Design the outsole for a 55 kg walking robot that carries up to 6 kg. It has to grip dry indoor floors, soften each step and let the foot roll off heel and toe. One foot may carry everything, about 600 N. We need 1,000 a year, and left and right should be the same.

All lengths are from the ankle axis. Above the sole lies a flat metal plate, its underside 6 mm over the floor, up to 80 mm wide and reaching from 165 mm ahead to 60 behind. Round it stands a hard plastic shoe, 102 mm wide at the ball, from 192 ahead to 81 behind, with its lower edge 6.2 mm over the floor, rising to about 13 at the tip of the toe. Its wall leans in as it rises: beside the heel, 25 mm over the floor, it stands 2 mm further in on each side than at its lower edge, and 22 mm over the floor its toe reaches only 184 ahead. The shoe has no fixing at the heel, so the sole must keep it in place there.

Four screws in the plate hold the shoe. Their 5.5 mm heads face down, 14 mm each side of the middle at 151 ahead and 31 mm each side at 127 ahead, and must stay within reach.

Grip and soft steps call for rubber. Natural rubber, pressed in a two-part mould, gives floor and rim in one piece.

The floor fills the 6 mm under the plate and is glued to it. When the foot stands flat, with 600 N over some 13,000 mm² of plate, the pressure is under 0.05 MPa, so the rubber hardly sinks. The underside is flat from about 59 mm behind the axis to 157 ahead and curves up beyond both, so the foot rolls off.

A rim closes round the shoe. It rises to about 25 mm beside the heel, where the shoe has no screws, and to about 22 at the toe, which gets knocked. Along the forefoot it is only 8 to 10 mm high. The mould parts along this edge. A 3 mm slit on each side of the heel shows the shoe behind.

The rim also holds the heel. An upright one wouldn't, as the shoe leans in: the gap between them would grow from 0.3 mm at the shoe's lower edge to 2.4 at the rim's upper edge beside the heel, and to about 8 at the toe, and nothing would keep the heel from lifting. So the mould's core has the shoe's outer form. The rim lies against the shoe and grips its wider foot. Beside the heel it is about 2.5 mm thick at the shoe's lower edge and 4.6 at its own upper edge. At the toe its upper edge slopes down inward and meets the shoe about 19 mm over the floor, where the rim is just over 7 thick. To go over the shoe, the rubber stretches by about 5%. To come off that core it stretches by about 11%, as the upper edge beside the heel must also pass the ribs that form the slits, which reach right through the rim: 4.6 mm on a half width of about 43. It bears both easily.

Four 7 mm holes let a screwdriver reach the 5.5 mm heads, so the shoe can be unscrewed with the sole in place.

The part in build123d (millimetres):

```python
"""Sole."""

import math
from bisect import bisect
from dataclasses import dataclass, replace
from itertools import accumulate
from build123d import *

X, Y, Z = Vector(1, 0, 0), Vector(0, 1, 0), Vector(0, 0, 1)


def sind(angle):
    return math.sin(math.radians(angle))


def cosd(angle):
    return math.cos(math.radians(angle))


def tand(angle):
    return math.tan(math.radians(angle))


def frame(origin, z_dir=Z, x_dir=None):
    """A place whose z axis points along z_dir."""
    return Plane(origin, x_dir=x_dir, z_dir=z_dir).location


def outline(*corners):
    """A face through corners (u, v) or (u, v, radius of its fillet)."""
    points, arcs = [Vector(*c[:2]) for c in corners], []
    for k, here in enumerate(points):
        radius = corners[k][2] if len(corners[k]) > 2 else 0
        back, on = (points[k - 1] - here).normalized(), (points[(k + 1) % len(points)] - here).normalized()
        half = math.acos(max(-1, min(1, back.dot(on)))) / 2
        reach = radius / math.tan(half) if radius else 0
        middle = here + (back + on).normalized() * (radius / math.sin(half) - radius) if radius else None
        arcs.append((here + back * reach, middle, here + on * reach))
    return closed(arcs)


def belt(*wheels):
    """A face inside a belt that runs anticlockwise round wheels (u, v, radius); a negative radius is a hollow corner."""
    runs = []
    for (ua, va, ra), (ub, vb, rb) in zip(wheels, wheels[1:] + wheels[:1]):
        way = math.atan2(vb - va, ub - ua) - math.acos((ra - rb) / math.hypot(ub - ua, vb - va))
        runs.append(way)
    arcs = []
    for k, (u, v, radius) in enumerate(wheels):
        start, turn = runs[k - 1], (runs[k] - runs[k - 1]) % math.tau - math.tau * (radius < 0)
        first, middle, last = (Vector(u + radius * math.cos(a), v + radius * math.sin(a)) for a in (start, start + turn / 2, start + turn))
        arcs.append((first, middle if radius else None, last))
    return closed(arcs)


def closed(arcs):
    edges = []
    for (first, middle, last), following in zip(arcs, arcs[1:] + arcs[:1]):
        if middle is not None:
            edges.append(Edge.make_three_point_arc(first, middle, last))
        if (following[0] - last).length > 1e-6:
            edges.append(Edge.make_line(last, following[0]))
    return Face(Wire(edges))


def disc(d, u=0, v=0):
    return Face(Wire.make_circle(d / 2, Plane((u, v, 0))))


def prism(faces, along, start, end, mode=Mode.ADD, at=Location()):
    """Extrudes sketches from start to end: along X they are drawn in (y, z), along Y in (x, z), along Z in (x, y)."""
    plane = Plane.YZ if along == X else Plane.XZ if along == Y else Plane.XY
    faces = faces if isinstance(faces, list) else [faces]
    add([at * Solid.extrude(Pos(along * start) * plane.location * face, along * (end - start)) for face in faces], mode=mode)


@dataclass(frozen=True)
class Screws:
    """A pattern of like screws. Each place lies on the face that the head bears on (a countersunk one: its top), z toward the head."""

    size: float
    length: float
    grip: float  # from the head's face to the thread's mouth
    places: tuple
    standard: str = "ISO4762"

    def moved(self, at):
        return replace(self, places=[at * place for place in self.places])

    @property
    def name(self):
        if self.standard == "TAPPING":
            return f"Tapping screw {self.size:g}x{self.length:g}"
        return f"{dict(ISO4762='Cap', ISO10642='Countersunk', ISO7380='Button')[self.standard]} screw M{self.size:g}x{self.length:g}"


SKIN_DRAFT = 1.5
HANGING = Plane((0, 0, 0), x_dir=-Z, z_dir=-Y)


def oval(fullness, start, sweep, count):
    """Points (across, high) at even steps along an oval of unit size, and its length."""
    fine = []
    for k in range(2 * sweep + 1):
        angle = start + k / 2
        power = 2 / fullness[sind(angle) < 0]
        fine.append(Vector(*(math.copysign(abs(v) ** power, v) if abs(v) > 1e-9 else 0 for v in (cosd(angle), sind(angle)))))
    run = [0, *accumulate((b - a).length for a, b in zip(fine, fine[1:]))]
    spots = [(bisect(run, s := run[-1] * k / count) - 1, s) for k in range(count)]
    return [*(fine[i] + (fine[i + 1] - fine[i]) * ((s - run[i]) / (run[i + 1] - run[i])) for i, s in spots), fine[-1]], run[-1]


def section(flare, x, y0, y1, z0, z1, *fullness):
    """With a flare it widens toward the front, by that share for each millimetre."""
    spots = [((y0 + y1 + p.X * (y1 - y0)) / 2, (z0 + z1 + p.Y * (z1 - z0)) / 2) for p in oval(fullness, -90, 360, 32)[0][:-1]]
    return Wire([Edge.make_spline([Vector(x, y * (1 + flare * z), z) for y, z in spots], periodic=True, parameters=list(range(33)))])


def parted_section(parting, slope, x, y0, y1, z0, z1, *fullness):
    """A section of a moulding: front and back lean in from the parting by that slope."""
    y, half, edges = (y0 + y1) / 2, (y1 - y0) / 2, []
    for high, power in zip((z1 - parting, z0 - parting), fullness):
        (unit, length), lean = oval((power, power), 0, 180, 16), min(slope * abs(high), half / 2)
        points = [Vector(x, y + p.X * (half - lean * p.Y), parting + p.Y * high) for p in unit]
        edges.append(Edge.make_spline(points, [Vector(0, -lean, way * high) * (length / 16) for way in (1, -1)], parameters=list(range(17)), scale=False))
    return Wire(edges)


def closing(row, following, depth, how):
    """Rows that close an end over depth: a "dome", a "barrel" about the sideways axis, a "drum" about the other, or "flat" with an edge of that radius."""
    out = []
    for f in (0.14, 0.3, 0.45, 0.6, 0.72, 0.82, 0.9, 0.96, 1):
        run = depth * (1 - math.sqrt(1 - f * f))
        taper = run / (following[0] - row[0]) * (how == "dome")  # a dome follows the taper of what it closes
        y0, y1, z0, z1 = (a + (b - a) * taper for a, b in zip(row[1:5], following[1:5]))
        y, z = (y0 + y1) / 2, (z0 + z1) / 2
        fy, fz = {"dome": (f, f), "barrel": (1 - 0.14 * (1 - f), f), "drum": (f, 1 - 1.3 * (1 - f) ** 4), "flat": (1, 1)}[how]
        edge = abs(depth) * (1 - f) * (how == "flat")
        out.append((row[0] + run, y + (y0 - y) * fy + edge, y + (y1 - y) * fy - edge, z + (z0 - z) * fz + edge, z + (z1 - z) * fz - edge, *row[5:]))
    return out


def evenly(rows, count):
    """Rows at even steps, on curves that pass through the given ones and never overshoot them."""
    steps = [math.hypot(b[0] - a[0], max(abs(v - u) for u, v in zip(a[1:5], b[1:5]))) for a, b in zip(rows, rows[1:])]
    rates = [[(v - u) / h for u, v in zip(a, b)] for a, b, h in zip(rows, rows[1:], steps)]
    slopes = [rates[0], *([2 * p * q / (p + q) if p * q > 0 else 0 for p, q in zip(a, b)] for a, b in zip(rates, rates[1:])), rates[-1]]
    out = []
    for i in range(count):
        s, k = i * sum(steps) / (count - 1), 0
        while k < len(steps) - 1 and s > steps[k]:
            s, k = s - steps[k], k + 1
        t, h = s / steps[k], steps[k]
        out.append([(1 + 2 * t) * (1 - t) ** 2 * a + t * (1 - t) ** 2 * h * p + t * t * (3 - 2 * t) * b + t * t * (t - 1) * h * q for a, b, p, q in zip(rows[k], rows[k + 1], slopes[k], slopes[k + 1])])
    return out


def skin(rows, wall=0.0, start=None, end=None, at=HANGING, count=20, parting=None, flare=0.0):
    """The solid through rows; with a wall, the room inside it, which runs past an open end. start, end: (depth, how) closes that end.
    A moulding has a parting, which gives for each station how far forward its widest line lies."""
    rows = [(*r[:5], *(r[5] if isinstance(r[5], tuple) else (r[5], r[5]))) for r in rows]
    if wall:
        near = [(rows[max(k - 1, 0)], rows[min(k + 1, len(rows) - 1)]) for k in range(len(rows))]
        rows = [(r[0], *(r[i] + wall * math.hypot(1, (b[i] - a[i]) / (b[0] - a[0])) * (1 if i % 2 else -1) for i in range(1, 5)), *r[5:]) for r, (a, b) in zip(rows, near)]
    for way, how in ((1, start), (-1, end)):
        first, rest = (rows[0], rows[1:]) if way > 0 else (rows[-1], rows[-2::-1])
        first = (first[0] + way * (wall if how else -bool(wall)), *first[1:])
        rows = ((closing(first, rest[0], way * (how[0] - wall), how[1]) if how else [first]) + rest)[::way]
    rows = evenly(rows, count)
    if not parting:
        return Solid.make_loft([at * section(flare, *r) for r in rows])
    steep = [min(math.hypot(1, (b[2] - a[2]) / (b[0] - a[0])), 4) for a, b in zip([rows[0], *rows], [*rows[1:], rows[-1]])]
    return Solid.make_loft([at * parted_section(parting(r[0]), s * tand(SKIN_DRAFT), *r) for r, s in zip(rows, steep)])


def across(side):
    """The solid that an outline, drawn from the side, sweeps along x."""
    return Solid.extrude(Pos(-150, 0, 0) * Plane.YZ.location * side, 300 * X)


def moulding(outside, inside, behind):
    """A moulded shell: what the cavity leaves, less what the core fills, less all that lies behind the parting."""
    with BuildPart() as shell:
        add(outside)
        add(inside, mode=Mode.SUBTRACT)
        add(behind, mode=Mode.SUBTRACT)
    return shell.part


def facing(way, *points):
    return [frame(point, way) for point in points]


ANKLE_HIGH = 73
GROUND, SOLE_FLOOR, FOOT_PLATE = -ANKLE_HIGH, 6, 7
TOE, HEEL = -194, 80
PLATE_TOP = GROUND + SOLE_FLOOR + FOOT_PLATE
SHOE_BOSSES = ((14, -151), (31, -127))
SHOE_SCREWS = Screws(2.9, 13, 4, facing(-Z, *((s * x, y, PLATE_TOP - 4) for x, y in SHOE_BOSSES for s in (1, -1))), "TAPPING")
# Shoe and sole in plan: height over the floor, half width, toe, heel, and how full toe and heel are
PLAN_FULL, FOOT_FLARE = (2.6, 3.6), 0.001
SHOE = [
    (5, 47.4, TOE + 2, HEEL + 1, PLAN_FULL), (14, 46.5, TOE + 4, HEEL, PLAN_FULL), (23, 45.4, TOE + 11, HEEL - 1.5, PLAN_FULL), (32, 44, -164, 76, (2.5, 3.5)), (44, 41.5, -127, 72, (2.3, 3.3)),
    (56, 38, -88, 66, (2.2, 3)), (67, 34, -63, 61, (2.2, 2.8)), (79, 31, -53, 55, (2.4, 2.6)), (96, 28, -49, 50, (2.8, 2.6)),
]  # fmt: skip
SOLE = [(high, 49.8 - less, TOE - 0.5 + less, HEEL + 3.5 - less, PLAN_FULL) for high, less in ((-1, 8), (2, 2.5), (6, 0), (28, -0.1))]
WELT = [(TOE - 10, 25), (-190, 21.5, 5), (-179, 10.5, 22), (-110, 8, 300), (-26, 9, 16), (-8, 25, 20), (40, 26, 40), (72, 15, 20), (HEEL + 10, 13)]
TREAD = [(HEEL + 10, 5), (66, 0, 70), (-168, 0, 60), (TOE - 10, 13)]
INSOLE = [(HEEL + 10, SOLE_FLOOR), (-177, SOLE_FLOOR, 20), (TOE - 10, 19)]
STANDING = Plane((0, 0, GROUND), x_dir=Z, z_dir=-Y)


def foot_skin(rows, wall=0.0, count=20):
    return skin([(high, -half, half, -heel, -toe, full) for high, half, toe, heel, full in rows], wall, at=STANDING, count=count, flare=FOOT_FLARE)


def over_floor(line):
    return [(y, GROUND + high, *radius) for y, high, *radius in line]


def under(line, gap=0.0):
    """All that lies under a line which is drawn from heel to toe."""
    return across(outline(*over_floor([(y, high + gap, *r) for y, high, *r in line] + [(-300, -60), (200, -60), (200, line[0][1] + gap)])))


def sole_mould():
    """A cup, whose rim closes round the shoe."""
    with BuildPart() as outside:
        add(foot_skin(SOLE, count=12))
        add(under(TREAD), mode=Mode.SUBTRACT)
        prism([disc(7, p.position.X, p.position.Y) for p in SHOE_SCREWS.places], Z, GROUND - 1, GROUND + SOLE_FLOOR + 1, Mode.SUBTRACT)  # to reach the shoe's screws
    with BuildPart() as inside:
        add(foot_skin(SHOE, count=26))  # the shoe's outer form, so that the rim grips it
        add(under(INSOLE), mode=Mode.SUBTRACT)
        prism(belt((-6, GROUND + 15, 1.5), (30, GROUND + 15, 1.5)), X, -60, 60)  # the shoe shows through this slit along each side of the heel
    return outside.part, inside.part, across(outline(*over_floor([*WELT, (200, 80), (-300, 80)])))


result = moulding(*sole_mould())
```
